Six control surfaces on a small survey drone are each moved by a servo through a pushrod. Design the lever on the surface.

Origin: the hinge axis, in the pushrod's plane; y aft, z up. The servo's shaft is 48 mm ahead, level with the axis, and its arm has its eye 16 mm below the shaft. The surface must follow the servo one to one. The rod ends in a clevis with a 2.1 mm slot and a 1.5 mm pin; towards the rod the slot reaches 6 mm past the pin.

The surface is moulded foam. It offers a flat seat that faces down, 2.5 mm below the axis, 20.6 mm wide and reaching 19.3 mm aft. A stalled servo gives 0.35 N m, so 22 N in the rod, either way. Left and right surfaces both occur. 12,000 a year.

One to one means a parallelogram, so the eye sits 16 mm straight below the hinge axis, like the servo's. It is 1.55 mm across for the 1.5 mm pin, with a rounded end of 3.2 mm radius that clears the slot's end. The blade is 1.8 mm thick and has 0.15 mm of play on each side in the slot.

Foam can't hold a small screw against 22 N, so the blade stands on a broad foot that is glued to the seat. The foot is 20 × 14 mm and 1.8 mm thick, from 5 to 19 mm aft. The rod's push, 13.5 mm below the seat, makes 0.3 N m, or about 0.45 MPa at the foot's edges.

The blade stands in the middle of the foot, so the part is symmetrical and one tool serves all six places. It is injection-moulded in nylon, which is tough and wears well at the pin.

CAD program (FreeCAD, mm):

```python
"""Control horn. About the hinge axis: a foot glued into the surface and a blade with the pin's eye under the hinge."""

import math
import FreeCAD as App
import Part
from FreeCAD import Vector

LEVER = 16
LEVER_T = 1.8
PIN_HOLE = 1.55
HORN_SEAT, HORN_Y, HORN_L, HORN_W = -2.5, 12, 14, 20


def peg(a, b, d):
    """A round bar from a to b."""
    return Part.makeCylinder(d / 2, (b - a).Length, a, b - a)


def polygon(x, points):
    corners = [Vector(x, y, z) for y, z in points]
    return Part.makePolygon(corners + corners[:1])


def horn_blank():
    foot_t, y0, y1 = 1.8, HORN_Y - HORN_L / 2, HORN_Y + HORN_L / 2
    inset = HORN_W / 2 * math.tan(math.radians(0.6))
    sections = []
    for x, i in ((-HORN_W / 2, inset), (0, 0), (HORN_W / 2, inset)):
        low, high = HORN_SEAT - foot_t + i, HORN_SEAT - i
        sections.append(polygon(x, [(y0 + i, low), (y1 - i, low), (y1 - i, high), (y0 + i, high)]))
    foot = Part.makeLoft(sections, True, True)

    outline = polygon(-LEVER_T / 2, [(y0, HORN_SEAT - 1), (y0 - 1, -10), (-1.5, -LEVER + 2.5), (2, -LEVER - 2), (y1, HORN_SEAT - 3), (y1, HORN_SEAT - 1)])
    blade = Part.Face(outline).extrude(Vector(LEVER_T, 0, 0))
    boss = Part.makeCylinder(3.2, LEVER_T, Vector(-LEVER_T / 2, 0, -LEVER), Vector(1, 0, 0))
    blade = blade.fuse(boss).removeSplitter()
    return foot.fuse(blade).removeSplitter()


def horn_eye():
    return Vector(LEVER_T / 2, 0, -LEVER), Vector(-LEVER_T, 0, -LEVER)


horn = horn_blank().cut(peg(*horn_eye(), PIN_HOLE))

result = horn
Part.show(result)
```
